A rover wheel's tread is a thin metal hoop, cut open at one place. This part closes it. One per wheel, eight a year.

Take the middle of the cut as datum. The hoop is hard spring strip, 0.5 mm thick and 135 mm wide, with an outside radius of 162 mm; the cut is 0.6 mm wide. Spring feet occupy its inside up to 58 mm from the wheel's middle plane. Tread tiles of 0.5 mm sheet lie over the joint and share its rivets.

The 3 mm rivets have 3.1 mm holes. On one side four sit at 5.625°, at ±22.5 and ±62.5 mm from the middle plane. On the other side two sit at 1.875° and ±62.5, and two at 5.625° and ±45.

The ground flattens the hoop at every turn under 191 N. People lift the wheel by its rims.

The inside of the hoop is taken, so the splice lies outside it, rolled to an inside radius of 162 mm. It must flatten with the hoop at each turn. At 0.5 mm, going from that radius to flat costs about 190,000 × 0.5 / (2 × 162) = 293 MPa; a 1 mm strap would see twice that. Soft stainless sheet would stay bent at that, so I laser-cut the splice from hard 301 spring strip and roll it. Welding the cut shut would soften the strip just where it bends.

The strap is 54 mm long, 27 mm to each side of the cut's middle, which leaves about 11 mm beyond the outermost rivets. It has the hoop's full width of 135 mm, so the rivets at ±62.5 mm hold the rims in line. Its rims are rounded to 0.2 mm for the hands that lift the wheel. At one end both corners stick out about 3.5 mm from under the tiles, just where a hand slides along the rim, and square ones would cut it. So all four corners have a 3 mm radius, and the edges of the ends and corners are rounded to 0.2 mm like the rims.

The joint is twice as thick as the hoop and so makes one stiffer spot per turn.

CAD program (FreeCAD, mm):

```python
"""Band splice. The origin is the wheel's centre and z runs along its axle; the middle of the cut lies toward +x."""

import math
import FreeCAD as App
import Part
from FreeCAD import Vector

SIDES = (-1, 1)


def polar(r, angle, centre=(0, 0)):
    return centre[0] + r * math.cos(math.radians(angle)), centre[1] + r * math.sin(math.radians(angle))


WHEEL_D = 330
WHEEL_W = 135
BAND_T = 0.5
SPLICE_L = 54
GROUSER_H = 3
TREAD_EDGE_R = 0.2  # all round the strap, where a hand takes the wheel
CORNER_R = 3  # two of the corners stick out from under the tiles
BAND_R = WHEEL_D / 2 - GROUSER_H
TILE_ROWS = 48
TILES_ACROSS = 6
TILE_W, ROW_PITCH = WHEEL_W / TILES_ACROSS, 360 / TILE_ROWS
RIVET_HOLE = 3.1
EDGE_LANE, FOOT_LANES = WHEEL_W / 2 - 5, (2 * TILE_W, TILE_W)
RIVET_LANES = list(zip((1, -1, 1), (EDGE_LANE, *FOOT_LANES)))
SPLICED_ROWS = (-1, 0, 1)
RIVET_LINES = [((row + k / 4) * ROW_PITCH, lane) for row in SPLICED_ROWS for k, lane in (RIVET_LANES[::2] if row < 0 else [RIVET_LANES[row % 3]])]
SPLICE_ANGLE = math.degrees(SPLICE_L / BAND_R)


def radial_holes(angle, lanes):
    return [Part.makeCylinder(RIVET_HOLE / 2, 4, Vector(*polar(BAND_R - 2, angle), s * lane), Vector(*polar(1, angle), 0))
            for lane in lanes for s in SIDES]


def tread_strip(radius, start, sweep, lines):
    def point(r, angle):
        return Vector(*polar(r, angle), -WHEEL_W / 2)

    outer, middle, end = radius + BAND_T, start + sweep / 2, start + sweep
    profile = Part.Wire([
        Part.Arc(point(outer, start), point(outer, middle), point(outer, end)).toShape(),
        Part.LineSegment(point(outer, end), point(radius, end)).toShape(),
        Part.Arc(point(radius, end), point(radius, middle), point(radius, start)).toShape(),
        Part.LineSegment(point(radius, start), point(outer, start)).toShape(),
    ])
    band = Part.Face(profile).extrude(Vector(0, 0, WHEEL_W))
    band = band.makeFillet(CORNER_R, [edge for edge in band.Edges if edge.Length < 2 * BAND_T])
    band = band.makeFillet(TREAD_EDGE_R, [edge for edge in band.Edges if edge.Length > 2 * BAND_T])  # all but the short edges through the thickness
    return band.cut([hole for angle, lane in lines for hole in radial_holes(angle, [lane])])


result = tread_strip(BAND_R, -SPLICE_ANGLE / 2, SPLICE_ANGLE, RIVET_LINES)
Part.show(result)
```
